The moving contact arm in each pole of a breaker swings on this pin.
- The arm is 7.94 mm thick, with a 5.1 mm bore, and sits midway between two stainless plates.
- The plates are 1.52 mm thick with 4.1 mm holes, and their inner faces are 25 mm apart. The pin must stay in them for good, without forcing them together or apart.
- The crossbar's cheeks turn close outside the plates, 31.2 mm apart.
- The arm turns up to 27°. A braid carries the current past the pivot, so the pin need not conduct.
- Highest steady load: about 500 N at mid-span, when a thrown arm hangs on its catch. Springs give 320 N and the catch 360 N, nearly square to each other.
- 5,000 operations without service.
- 180,000 a year.

Bending decides the diameter. With 500 N spread over the arm's width, halfway between the plates, the moment is 250 × (13.3 − 2.0) = 2,800 N·mm. A 5 mm pin has a section modulus of 12.3 mm³, so it sees about 230 MPa, which cold-heading steel carries. It also leaves 0.1 mm of play in the arm's bore.

The ends step down to 4 mm tenons that pass through the plates. The shoulders are 25 mm apart, so when the tenons are riveted over, the plates are clamped against them and keep their spacing. A plain pin would let the riveting pull them inward.

The riveted heads are 5.6 mm across and only 0.8 mm high. The pin is then 29.6 mm long overall, which leaves about 0.8 mm to the crossbar's cheek on each side.

Cold heading extrudes both tenons from wire without cutting, which suits 180,000 a year. Zinc plating protects the pin from rust.

The part in CadQuery (millimetres):

```python
"""Pivot pin."""

import cadquery as cq

STRAP_W = 25
THIN = 1.52
PIN = 5
TENON = 4


def tenon(shoulder, grip=THIN, head=0.8):
    """A pin's end, from its shoulder through a plate to the riveted head."""
    face = shoulder + grip
    return [(PIN / 2, shoulder), (TENON / 2, shoulder), (TENON / 2, face), (2.8, face), (2.8, face + head), (0, face + head)]


def both_ends(half):
    return [(r, -z) for r, z in reversed(half)] + half


profile = both_ends(tenon(STRAP_W / 2))

result = cq.Workplane("XZ").polyline(profile).close().revolve(360, (0, 0, 0), (0, 1, 0))
```
